- Seals the vacuum channel of a suction gripper, between a milled chamber and the flat plate above it.
- Datum: middle of the chamber.
- Its seat in the chamber is a rectangular ring 0.8 mm deep: 160 x 154 mm outside with 15 mm corners, 100 x 94 mm inside with 6 mm corners.
- A channel 22 mm wide runs along the middle of that ring.
- The plates are screwed together metal to metal.
- A vacuum sensor's M5 port in the upper plate, at x = 65, y = 31, must stay open to the channel.
- 0.6 bar below atmosphere, switched with every carton; dusty air.
- 200 a year.

One flat ring that covers the whole channel is simpler than two cords, one on each side of it. It needs no grooves, but it must go in the right way round, or it covers the sensor's port.

I cut it by laser from 1 mm NBR sheet. In a seat 0.8 mm deep the plates squeeze it by a fifth, whatever the screws' torque, because they meet on metal. For the same reason the screws can't make up for a thin sheet: common 1 mm sheet may be 0.2 mm under size, and would then lie in its seat without any squeeze. So the sheet must be ordered to 1 ±0.1 mm, which keeps the squeeze between 11 and 27%. The ring is 29.4 mm wide, 159.4 x 153.4 mm outside, so it lies in its seat with 0.3 mm to spare on each side. It bears on a land of 3.7 mm along both edges of the channel. Rubber hardly compresses, so what is squeezed there needs somewhere to go: the 0.3 mm gap and the open channel take it.

A 10 mm hole at the sensor's port joins it to the channel. It is twice the port's size, so a slightly shifted gasket doesn't cover it.

CAD program (CadQuery, mm):

```python
"""Chamber gasket."""

import cadquery as cq

GASKET_T = 1
GASKET_W = 30
CUP_X = 65
CUP_Y = 62

SENSE_AT = (CUP_X, CUP_Y / 2)


def ring_side(width, side):
    """Length, width and corner radius of the outer (1) or the inner (-1) side of a band whose middle line lies CUP_X and CUP_Y from the chamber's middle."""
    return 2 * CUP_X + side * width, 2 * CUP_Y + side * width, width / 2 if side > 0 else 21 - width / 2


def rounded_plate(length, width, r):
    return (
        cq.Workplane("XY")
        .box(length, width, GASKET_T, centered=(True, True, False))
        .edges("|Z")
        .fillet(r)
    )


window = rounded_plate(*ring_side(GASKET_W - 0.6, -1))
sense_hole = cq.Workplane("XY").center(*SENSE_AT).circle(10 / 2).extrude(GASKET_T)

result = rounded_plate(*ring_side(GASKET_W - 0.6, 1)).cut(window).cut(sense_hole)
```
